Please design the spring that keeps an earth contact tight over years of service. The contact is a pair of copper leaves gripping a 3 mm bar, in a box that plugs onto busbar trunking. One spring backs each leaf and should press with about 23 N once the bar is in.

All sizes start from the midpoint between the leaf's two 3 mm rivets, which are 9.4 mm apart, and from the middle plane of the pair. The leaf's root is 18 mm long and 14 mm high, with its outer face 2.7 mm off the plane. Its finger, 18 mm wide, rises from there; at 42 mm up, its outer face is 1.9 mm off the plane. It touches the bar at 49 mm, and the bar pushes it outward by 1.3 mm.

Leaf and spring pass together through an insulating slot, 20 mm long, whose sides stand 6 mm off the plane. The box works at up to 40 °C ambient. Two per box, 8,000 a year.

Copper relaxes with time, so the force comes from a strip of stainless 301, stamped and formed, that shares the leaf's rivets.

The finger is 18 mm wide, the full width of the leaf, and 0.6 mm thick. It bears 42 mm up. The leaf pushes it outward, so only the rivets hold it, and their heads reach 2.6 mm up, which leaves a lever of 39.4 mm. At 23 N the strip sees 23 x 39.4 / (18 x 0.6² / 6) = 839 MPa at the heads' edge. Across the holes 11.6 mm of width are left; with the root's lower edge bearing on the leaf, 9.6 mm below the heads' edge, the stress there is 23 x 39.4 x 7 / 9.6 / (11.6 x 0.6² / 6) = 949 MPa. Ordinary full-hard 301 may yield at 965 MPa, so the strip must be rolled harder, to a tensile strength of at least 1,500 MPa.

It bows outward to 5 mm off the middle plane and comes back to the copper below the point where the leaf touches the bar. The bow keeps the strip off the leaf until that one place, and stays within the slot's 6 mm. The end then turns away, so the leaf slides on a smooth bend.

Inside radii are 2.4 mm, four times the thickness, to avoid cracks in forming. The root is flat, 18 x 14 mm, with two 3.2 mm holes. The shape given is the fitted one; unloaded, the finger leans further in.

The part in CadQuery (millimetres):

```python
"""Earth spring."""

import math

import cadquery as cq

LEAF_T, SPRING_T = 1.2, 0.6
CLIP_W = 18
BLADE_T = 3
ROOT = 14
CONTACT_HOLE = 3.2
CONTACT_RIVET_Y = 4.7
EARTH_BACKING = [(4.7, 28), (2.05, 42), (3.6, 45.3)]


def bent(points, t, radius):
    """Section of a bent strip from its middle line and inside radius."""
    points = [cq.Vector(*p) for p in points]
    dirs = [(b - a).normalized() for a, b in zip(points, points[1:])]
    normals = [cq.Vector(-d.y, d.x) for d in dirs]
    r = radius + t / 2

    # Points along the middle line, each with its normal; three for every bend
    middle = [(points[0], normals[0])]
    for p, d0, d1, n0, n1 in zip(points[1:-1], dirs, dirs[1:], normals, normals[1:]):
        side = math.copysign(1, d1.dot(n0))
        setback = r * math.tan(d0.getAngle(d1) / 2)
        n_mid = (n0 + n1).normalized()
        start = p - d0 * setback
        middle += [
            (start, n0),
            (start + (n0 - n_mid) * (side * r), n_mid),
            (p + d1 * setback, n1),
        ]
    middle.append((points[-1], normals[-1]))

    left = [(p.x + n.x * t / 2, p.y + n.y * t / 2) for p, n in middle]
    right = [(p.x - n.x * t / 2, p.y - n.y * t / 2) for p, n in reversed(middle)]

    section = cq.Workplane("XZ").moveTo(*left[0])
    for face in (left, right):
        if face is right:
            section = section.lineTo(*face[0])
        for i in range(1, len(face) - 1, 3):
            section = section.lineTo(*face[i]).threePointArc(face[i + 1], face[i + 2])
        section = section.lineTo(*face[-1])
    return section.close()


t = SPRING_T
radius = 2.4
root_x = BLADE_T / 2 + LEAF_T
rivet_y = CONTACT_RIVET_Y

x = root_x + t / 2
leaf = (
    bent([(x, -ROOT / 2), (x, ROOT / 2 + 2), *EARTH_BACKING], t, radius)
    .extrude(CLIP_W / 2, both=True)
    .edges()
    .filter(lambda e: abs(e.Length() - t) < 1e-4)
    .fillet(1)
)
rivet_holes = (
    cq.Workplane("YZ")
    .pushPoints([(-rivet_y, 0), (rivet_y, 0)])
    .circle(CONTACT_HOLE / 2)
    .extrude(2 * x)
)

result = leaf.cut(rivet_holes)
```
